The operator of this cabinet sits with knees under the chamber, and this panel closes the front there. Knee room must be at least 200 mm at 600 mm height, measured from the hood's edge at x −280. x runs rearward, y left from the centre, z up from the floor.

It lies on the side panels' folded edges, 600 mm apart outside. They run from (x 1.5, z 95) up to z 628, slope forward to (−236.5, 824) and rise to z 947. Their M4 points are at y ±282: z 121, 358 and 594, and 35 and 275 mm up the slope.

Above them stands the chamber's rim, 530 mm wide, its face at x −236.5. It takes 4.2 mm screws at z 966, every 90 mm from y −225 to 225. A fascia in front is screwed from inside at y ±200, z 880 and 920.

A bottle comes out through a niche spanning y 24 to 224, z 125 to 375. Mains wiring runs behind the panel, so an earth lead must reach it inside, on a 6.3 mm tab at y −100, z 565. Yearly need: 400.

One sheet covers the whole front, so no joint crosses the knee recess. It is 1.5 mm DC01 steel, laser-cut, folded and powder coated. The earth tab, a bought part that the model leaves out, is spot-welded to the inside before coating, and its blade is masked.

Two bends of 50.5°, at an inside radius of 1.5 mm, carry it from the lower front up the slope to the chamber. The lower part lies at x 0 up to z 628. At 600 mm height the knees therefore have 280 mm, against the 200 mm asked for.

The panel is 596 mm wide, 2 mm short of the side panels' outer faces on each side. Above z 947 there are no side panels to cover. Only a strip as wide as the rim, 530 mm, goes on to z 976 for the row of six screws.

The bottle's opening matches the niche, 200 × 250 mm, so no ledge catches the bottle on its way out. Its corners have a 5 mm radius.

All screw holes are 4.5 mm. The fascia's four are used from behind, so the fascia goes on before the panel is fitted, and no screw head shows on it.

The model, in build123d:

```python
"""Front panel."""

from math import cos, radians, sin, tan
from build123d import *

X = Vector(1, 0, 0)
Z = Vector(0, 0, 1)
ADD = Mode.ADD
CUT = Mode.SUBTRACT
BOTH = (-1, 1)
HALF = 300
PLINTH_TOP = 95
SKIN = 1.5
SEAM_Z = 974
SEAM_SLOPE = 6.5


def seam(x, above=0):
    return x, SEAM_Z + x * tan(radians(SEAM_SLOPE)) + above / cos(radians(SEAM_SLOPE))


NOSE = -236.5
KNEE_Z = 628
KNEE_SLOPE = 39.5
CHIN_Z = KNEE_Z + (SKIN - NOSE) * tan(radians(KNEE_SLOPE))
KNEE = Pos(SKIN, 0, KNEE_Z) * Rot(0, KNEE_SLOPE + 180, 0)
FLANGE_Y = 282
FRONT_SCREWS = [(0, s * FLANGE_Y, z) for z in (594, 358, 121) for s in BOTH]  # the first two also hold the deck, the sheet under the chamber
KNEE_SCREWS = [KNEE * Pos(d, s * FLANGE_Y, SKIN) for d in (35, 275) for s in BOTH]
FASCIA_SCREWS = [(NOSE, s * 200, z) for s in BOTH for z in (880, 920)]
STRIP_SCREWS = [(NOSE - SKIN, -225 + 90 * k, 966) for k in range(6)]
NICHE_Y = (24, 224)
NICHE_Z = (125, 375)


def spot(axis, u, v, w):
    return Vector({"x": (w, u, v), "y": (u, w, v), "z": (u, v, w)}[axis])


def rounded(points, radii, closed=True):
    """A wire through the points, with its corners rounded."""
    corners = []
    for k, (p, r) in enumerate(zip(points, radii)):
        a, b = (points[k - 1] - p).normalized(), (points[(k + 1) % len(points)] - p).normalized()
        half = radians(a.get_angle(b)) / 2
        corners.append((p + a * (r / tan(half)), p + (a + b).normalized() * (r / sin(half) - r), p + b * (r / tan(half))) if r else (p,))
    edges = []
    for this, following in zip(corners, corners[1:] + corners[:closed]):
        edges += [Edge.make_three_point_arc(*this)] if len(this) > 1 else []
        edges += [Edge.make_line(this[-1], following[0])] if (this[-1] - following[0]).length > 1e-5 else []
    return Wire(edges)


def section(axis, points, level=0):
    return Face(rounded([spot(axis, *p[:2], level) for p in points], [sum(p[2:]) for p in points]))


def prism(axis, points, span, mode=ADD):
    extrude(section(axis, points, min(span)), max(span) - min(span), dir=spot(axis, 0, 0, 1), mode=mode)


def oblong(u, v, r=0):
    return [(u[0], v[0], r), (u[1], v[0], r), (u[1], v[1], r), (u[0], v[1], r)]


def about(half, middle=0):
    return middle - half, middle + half


def block(x, y, z, mode=ADD, r=0):
    prism("z", oblong(x, y, r), z, mode)


def rods(d, places, way, length, mode=ADD):
    add([Solid.make_cylinder(d / 2, length, Plane(origin=p, z_dir=way)) for p in places], mode=mode)


def holes(d, places, way, depth):
    rods(d, places, way, depth, CUT)


def shifted(points, gaps, closed=True):
    """The corners of a line whose sides are each moved to their left by a gap."""
    p = [Vector(*q[:2]) for q in points]
    normals = [Z.cross(b - a).normalized() for a, b in zip(p, p[1:] + p[:closed])]
    out = []
    for k, q in enumerate(p):
        i, j = (k - 1, k) if closed else (max(k - 1, 0), min(k, len(normals) - 1))
        m, n, c = normals[i], normals[j], normals[i].dot(normals[j])
        q += m * gaps[i] if i == j else (m * (gaps[i] - c * gaps[j]) + n * (gaps[j] - c * gaps[i])) / (1 - c * c)
        out.append((q.X, q.Y))
    return out


def folded(axis, points, t, span):
    """Sheet bent at a radius of one thickness; the metal lies to the right of the points."""
    p = [Vector(*q) for q in points]
    left = [(b - a).cross(c - b).Z > 0 for a, b, c in zip(p, p[1:], p[2:])]
    near = [(*q, r) for q, r in zip(points, [0, *(t if k else 2 * t for k in left), 0])]
    far = [(*q, r) for q, r in zip(shifted(points, [-t] * len(p), False), [0, *(2 * t if k else t for k in left), 0])]
    prism(axis, near + far[::-1], span)


def way_of(place):
    return Plane(place).z_dir


with BuildPart() as p:
    folded("y", [(NOSE, 976), (NOSE, CHIN_Z), (SKIN, KNEE_Z), (SKIN, PLINTH_TOP)], SKIN, about(HALF - 2))
    for s in BOTH:  # only a strip rises under the hood
        block(about(5, NOSE), (s * 265, s * HALF), (seam(NOSE)[1], 980), CUT)
    prism("x", oblong(NICHE_Y, NICHE_Z, 5), (0, SKIN), CUT)
    holes(4.5, FRONT_SCREWS + STRIP_SCREWS, X, SKIN)
    holes(4.5, FASCIA_SCREWS, -X, SKIN)
    holes(4.5, [k.position for k in KNEE_SCREWS], -way_of(KNEE), SKIN)

result = p.part
```
